A robotic finger's middle joint is moved by rods with a little play. This spring keeps the play on one side, so that the fingertip doesn't rattle.

- Datum: joint axis; y to the palm, z to the fingertip, finger straight.
- It sits round a Ø4.4 sleeve on the axis, in a slot 4.4 mm wide. A lug leaves 3.1 mm of radius.
- One end bears on the inner segment's edge at (y, z) = (-2.4, -3.6), the other on a Ø2.02 pin at (-1.8, 5.2) that turns with the fingertip.
- The fingertip folds by about 96° towards the palm.
- Torque: at least 2 N mm when straight; at most 15 N mm when folded, because the motor has to overcome it.
- Yearly need: 1,200.

The torque may rise only a little over these 96°, in a slot 4.4 mm wide. That asks for many turns of thin wire: a torsion spring of 0.5 mm wire with about 7.1 turns, 4.2 mm wide overall. It is coiled from 301 spring wire.

With a mean diameter of 5.2 mm its rate is 190,000 × 0.5⁴ / (64 × 5.2 × 7.1) = 5 N mm per radian. Set 35° tight, it gives 3 N mm with the finger straight and 11.5 N mm folded. The nominal bending stress is then 32 × 11.5 / (π × 0.5³) = 940 MPa, which only spring-hard wire stands.

The program draws the spring as fitted, with the finger straight. It must be wound 35° slacker than drawn: 7.0 turns with a bore of 4.77 mm, and legs that point opposite ways to within 2°. Wound as drawn, it would give no torque with the finger straight.

Folding winds the coil tighter. Its bore shrinks from 4.7 to about 4.5 mm and still clears the sleeve. The legs are straight, 4.6 and 4.8 mm long, and leave the coil at a tangent to rest on edge and pin, so they need no hooks.

The part in CadQuery (millimetres):

```python
"""Return spring, drawn as fitted with the finger straight: 35° tighter than it is wound."""

import math
import cadquery as cq

DOWEL = 2
PRESS = 0.02
FRAME_BACK = -3.9
WEB_T = 1.5
WEB_GAP = 3.6
SPRING_WIRE, SPRING_R, SPRING_PITCH, SPRING_TURNS, SPRING_LEGS = 0.5, 2.6, 0.52, 7, (4.6, 4.8)
SPRING_PIN = (-1.8, 5.2)
X = cq.Vector(1, 0, 0)


def polar(radius, angle):
    return radius * math.cos(math.radians(angle)), radius * math.sin(math.radians(angle))


def leg_angle(seat, radius=0.0):
    """The seat's direction from the hinge, and how far beside it a leg that rests there leaves the coil."""
    return math.degrees(math.atan2(seat[1], seat[0])) % 360, math.degrees(math.acos((SPRING_R + SPRING_WIRE / 2 + radius) / math.hypot(*seat)))


WEB_ANGLE, WEB_LEAN = leg_angle((FRAME_BACK + WEB_T, -WEB_GAP))
SPRING_START = WEB_ANGLE - WEB_LEAN
SPRING_SWEEP = 360 * SPRING_TURNS + SPRING_START - sum(leg_angle(SPRING_PIN, (DOWEL + PRESS) / 2))
SPRING_W = SPRING_PITCH * SPRING_SWEEP / 360


def spring_path():
    """Torsion spring about x; one leg lies on the inner segment's edge, the other on the fingertip's pin."""
    plane = cq.Plane(cq.Vector(-SPRING_W / 2, 0, 0), cq.Vector(0, *polar(1, SPRING_START)), X)
    helix = cq.Wire.makeHelix(SPRING_PITCH, SPRING_W, SPRING_R, lefthand=True)
    coil = helix.moved(plane.location).Edges()[0]
    start, end = coil.positionAt(0), coil.positionAt(1)
    into, out = (cq.Vector(0, t.y, t.z) for t in (coil.tangentAt(0), coil.tangentAt(1)))
    return cq.Wire.assembleEdges([
        cq.Edge.makeLine(start - into * SPRING_LEGS[0], start),
        coil,
        cq.Edge.makeLine(end, end + out * SPRING_LEGS[1]),
    ])


path = spring_path()
spring = (
    cq.Workplane(cq.Plane(path.positionAt(0), X, path.tangentAt(0)))
    .circle(SPRING_WIRE / 2)
    .sweep(cq.Workplane(obj=path), isFrenet=True, transition="transformed")
)

result = spring
```
